Between the posts of a machine enclosure, cross members carry the side panels and a window sill. This piece ends such a frame and fixes it to a post's flat side, which is 85 mm deep. Measured inward from the enclosure's outer face and up from the deck: the sill is a steel tube from 0 to 40 mm in and 188 to 248 mm up. A cable rail, where there is one, is a tube from 42 to 72 mm in and 59 to 109 mm up. The post has M5 threads 58 mm in, at heights of 30 and 218 mm. A 2 mm cover strip passes across the outside up to 184 mm. The frames are welded and won't come out exact. Each is made 1.5 mm short of the post at either end, and shims fill that gap. Someone may lean on the sill with 500 N. Six go into each enclosure, 240 a year.

A flat plate closes both tube ends and meets the post through the shims, so I cut it by laser from 5 mm S235, weld it to the tubes and powder coat the frame afterwards.

It runs from 2 to 80 mm in. The outer 2 mm stay free for the cover strip, and the inner edge stops 5 mm short of the post's. In height it goes from 2 mm above the deck to the sill's top, so one outline serves frames with and without the cable rail.

Strength isn't the question: even if all 500 N come close to one end of the sill, its two screws share them. Fit is. Welding draws the frame, so the holes for the M5 screws are 6.6 mm, which gives 0.8 mm of play all round, and the heads still bear on the plate. Along the sill the holes give no play; there the shims take up the error. The upper screw lies 18 mm behind the sill, where a key can reach it.

The model, in CadQuery:

```python
"""End plate. Its wide holes take up what the welding draws.
x runs inward, with the enclosure's outer face at -HALF; y runs up, with the deck at DECK."""

import cadquery as cq

CLEAR = {2: 2.4, 3: 3.4, 4: 4.5, 5: 5.5, 6: 6.6, 8: 9, 10: 11, 12: 13.5, 16: 17.5}
HALF = 770
GAP = 2
DECK = 972
SHEET = 2
SILL = (40, 60)
SILL_Z = 1190
END_PLATE_T = 5
END_PLATE_SCREWS = [(-712, 1002), (-712, 1190)]

x = (SHEET - HALF, -690)
y = (DECK + GAP, SILL_Z + SILL[1] / 2)

result = (
    cq.Workplane("XY", origin=(x[0], y[0], 0))
    .box(x[1] - x[0], y[1] - y[0], END_PLATE_T, centered=False)
    .edges("|Z")
    .fillet(2)
    .faces(">Z")
    .workplane(origin=(0, 0, 0))
    .pushPoints(END_PLATE_SCREWS)
    .hole(CLEAR[6])
)
```
